Under a swing arm lies a bar that lets a press cylinder be shifted by hand and then clamped. Datum is the middle of the top edge of its outer end; left and right are as seen looking outwards along the bar. Two M5 screws come down through slots in the arm, 36 and 78 mm inwards from the end and 5 mm to the left; they reach 10 mm below the top. A cylinder plate is fixed to the end face by two M5 screws, 5 mm either side and 5 mm down, which enter 13 mm. Two 4 mm dowels, 6 mm either side and 12 mm down, go in 8 mm and must be held here. The cylinder pulls outwards with 220 N, 42 mm to the right of the centre and 8 mm above the top. For 20 tools a year; low mass is wanted.

Everything here is threads and pins, so a plain 6061 block does: 88 mm long, 20 mm wide and 16 mm thick, milled on two sides and then stood up for its end.

The end face sets the section. The M5 pair and the dowel pair lie one above the other, with about 2.5 mm of metal between them and at least 2 mm round the outside.

The pull acts 52 mm from the edge on which the cylinder plate tips, and puts about 690 N on the more heavily loaded end screw. Its height above the slide adds up to 240 N. Together that is well below what a tightened M5 clamps. The end threads are 15 mm deep, which leaves room beyond the 13 mm of screw.

Dowel holes are 3.98 mm, so the pins stay here when the cylinder plate comes off. The two slot screws go into M5 threads cut right through.

The model, in FreeCAD:

```python
"""Slide plate."""

import FreeCAD as App
import Part
from FreeCAD import Vector

TAP_DRILL = {3: 2.5, 4: 3.3, 5: 4.2, 6: 5.0, 8: 6.8}
LEAD_IN = 0.5
PIN_TIGHT = 0.02  # undersize reamers for the dowels
DOWEL_D = 4
DOWEL_L = 16
DOWEL_DEPTH = DOWEL_L / 2 + LEAD_IN
ARM_MID = -8
SLOT_US = (90, 132)
SLOT_SCREW = 5
SLIDE_FROM, SLIDE_TO, SLIDE_V, SLIDE_W, SLIDE_T = 80, 168, -13, 20, 16
PLATE_SCREW = 5
PLATE_SCREW_PITCH = 10
PLATE_SCREW_Z = -5
SLIDE_THREAD_L = 15
SLIDE_DRILL_L = 19
PLATE_DOWEL_PITCH = 12
PLATE_DOWEL_Z = -12
X = Vector(1, 0, 0)
Z = Vector(0, 0, 1)


def facing(point, z_dir):
    """A place whose z axis points along z_dir."""
    return App.Placement(Vector(*point), App.Rotation(Z, z_dir))


def tapped_hole(size, thread_l, drill_l):
    """A blind tapped hole below z = 0, with the tap drill's run-on and point."""
    drill_r = TAP_DRILL[size] / 2
    point_l = 0.3 * TAP_DRILL[size]
    thread = Part.makeCylinder(size / 2, thread_l, Vector(0, 0, -thread_l))
    drill = Part.makeCylinder(drill_r, drill_l, Vector(0, 0, -drill_l))
    point = Part.makeCone(0, drill_r, point_l, Vector(0, 0, -drill_l - point_l))
    return thread.multiFuse([drill, point]).removeSplitter()


SLIDE_HOLES = [(u - SLIDE_TO, ARM_MID - SLIDE_V) for u in SLOT_US]
SLIDE_END_HOLES = [facing((0, side * PLATE_SCREW_PITCH / 2, PLATE_SCREW_Z), X) for side in (-1, 1)]
SLIDE_DOWELS = [facing((0, side * PLATE_DOWEL_PITCH / 2, PLATE_DOWEL_Z), X) for side in (-1, 1)]

slide_l = SLIDE_TO - SLIDE_FROM
slide = Part.makeBox(slide_l, SLIDE_W, SLIDE_T, Vector(-slide_l, -SLIDE_W / 2, -SLIDE_T))
for x, y in SLIDE_HOLES:
    slide = slide.cut(Part.makeCylinder(SLOT_SCREW / 2, SLIDE_T + 2, Vector(x, y, -SLIDE_T - 1)))
for place in SLIDE_END_HOLES:
    hole = tapped_hole(PLATE_SCREW, SLIDE_THREAD_L, SLIDE_DRILL_L)
    slide = slide.cut(hole.transformed(place.toMatrix()))
for place in SLIDE_DOWELS:
    hole = Part.makeCylinder((DOWEL_D - PIN_TIGHT) / 2, DOWEL_DEPTH, Vector(0, 0, -DOWEL_DEPTH))
    slide = slide.cut(hole.transformed(place.toMatrix()))

result = slide
Part.show(result)
```
